Where the power lead enters a servo motor, something has to hold its cable gland and turn four cores, 1.5 mm each, from level to straight down. The datum is the centre of the seat on the motor's flat top, with y rearward. The lead arrives from the front, parallel to the shaft, through an M10 x 1 gland with a 12 mm hexagon and 4 mm of thread. The cores bend at about 5.8 mm radius and drop through an 8 mm hole at y = 2. M2 threads wait at x = ±7.8. A soft gasket, 1.5 mm thick, lies beneath and should be pressed to 1.2 mm. The housing must be earthed to the motor, keep out splashes and stay within 20 mm above the seat. Quantity: 30,000 a year.

I make it an A380 die casting: metal for earthing and for the gland's thread, cast because the room inside is awkward to mill and the number is large.

The gland's hexagon sets the height. At 12.5 mm the block just covers 12 mm, and with the gasket it stands 13.7 mm above the seat. The foot is 23 x 15 mm.

A room 8 mm wide and 10.5 mm high, open below, gives the cores their bend. The front wall, 4 mm at the foot, and the room behind it take 5.5 mm of M10 thread.

The screws stand either side of the room, in 2.4 mm holes. Their heads sit below the top, in recesses that are 4.1 mm across at the floor, 7.6 mm up.

Four feet, 2.4 mm across and 1.2 mm high, stand in line with the screws. They pass through the gasket onto the motor, limit its squeeze to 20% and make the earth contact.

CAD program (CadQuery, mm):

```python
"""Power outlet. z = 0 is the underside of the block, 1.2 mm above the motor's seat; the feet reach down to the seat."""

from math import radians, tan
import cadquery as cq

DRAFT = 1
M2_CLEAR = 2.4
GASKET_GAP = 1.2
BLOCK_W = 23
BLOCK_L = 15
BLOCK_H = 12.5
BLOCK_R = 1.5
BLOCK_TOP_R = 0.6
ROOM_W, ROOM_FRONT, ROOM_BACK, ROOM_H = 8, 4, 1.8, 10.5
BLOCK_SEAT_D = 4.4
BLOCK_SEAT_Z = 7.6
BLOCK_STOP_D = 2.4
BLOCK_STOP_YS = (-4.5, 0, 4.5)
POWER_SCREWS = [(-7.8, 0), (7.8, 0)]
POWER_GLAND_X = 0
GLAND_THREAD = 10
GLAND_TAP = 5.5
GLAND_DRILL = 7.2


def slope(length, angle):
    return length * tan(radians(angle))


def tapped_hole(thread, pitch, thread_depth, drill_depth):
    """A blind tapped hole with its drill point; the mouth is at the origin, and it runs to -z."""
    core = (thread - pitch) / 2
    return (
        cq.Workplane("XZ")
        .polyline([(0, 1), (thread / 2, 1), (thread / 2, -thread_depth), (core, -thread_depth), (core, -drill_depth), (0, -drill_depth - slope(core, 20))])
        .close()
        .revolve(360, (0, 0), (0, 1))
    )


def gland_seat(x):
    """The middle of the gland's seat on a block's drafted front; z points out of it."""
    return cq.Location(cq.Vector(x, slope(BLOCK_H / 2, DRAFT) - BLOCK_L / 2, BLOCK_H / 2), cq.Vector(1, 0, 0), 90 - DRAFT)


def outlet_room():
    """Where the cores turn down."""
    return (
        cq.Workplane("XY")
        .rect(ROOM_W, BLOCK_L - ROOM_FRONT - ROOM_BACK)
        .extrude(ROOM_H, taper=3)
        .edges("not <Z")
        .fillet(BLOCK_R)
    )


def block_stops(screws):
    """Two feet in line with each screw, which stand on the motor through the gasket."""
    return [(x, y) for x, screw_y in screws for y in BLOCK_STOP_YS if abs(y - screw_y) > BLOCK_STOP_D]


def cones(points, z, bottom_r, top_r, height):
    """Upright cones at points, standing on z."""
    cone = cq.Solid.makeCone(bottom_r, top_r, height)
    return cq.Workplane("XY", origin=(0, 0, z)).pushPoints(points).eachpoint(lambda loc: cone.moved(loc), True)


def outlet_casting(screws):
    outline = cq.Sketch().rect(BLOCK_W, BLOCK_L).vertices().fillet(BLOCK_R)
    seats = cones(screws, BLOCK_SEAT_Z, BLOCK_SEAT_D / 2 - 0.15, BLOCK_SEAT_D / 2 + 0.15, BLOCK_H - BLOCK_SEAT_Z)
    stops = cones(block_stops(screws), -GASKET_GAP, BLOCK_STOP_D / 2 - 0.1, BLOCK_STOP_D / 2, GASKET_GAP)
    return (
        cq.Workplane("XY")
        .placeSketch(outline)
        .extrude(BLOCK_H, taper=DRAFT)
        .faces(">Z")
        .edges()
        .fillet(BLOCK_TOP_R)
        .cut(outlet_room().translate((0, (ROOM_FRONT - ROOM_BACK) / 2, 0)))
        .cut(seats)
        .union(stops)
    )


screws = POWER_SCREWS
gland_x = POWER_GLAND_X

screw_holes = cq.Workplane("XY").pushPoints(screws).circle(M2_CLEAR / 2).extrude(BLOCK_H)
gland_hole = tapped_hole(GLAND_THREAD, 1, GLAND_TAP, GLAND_DRILL).val().moved(gland_seat(gland_x))

result = outlet_casting(screws).cut(screw_holes).cut(cq.Workplane(obj=gland_hole))
```
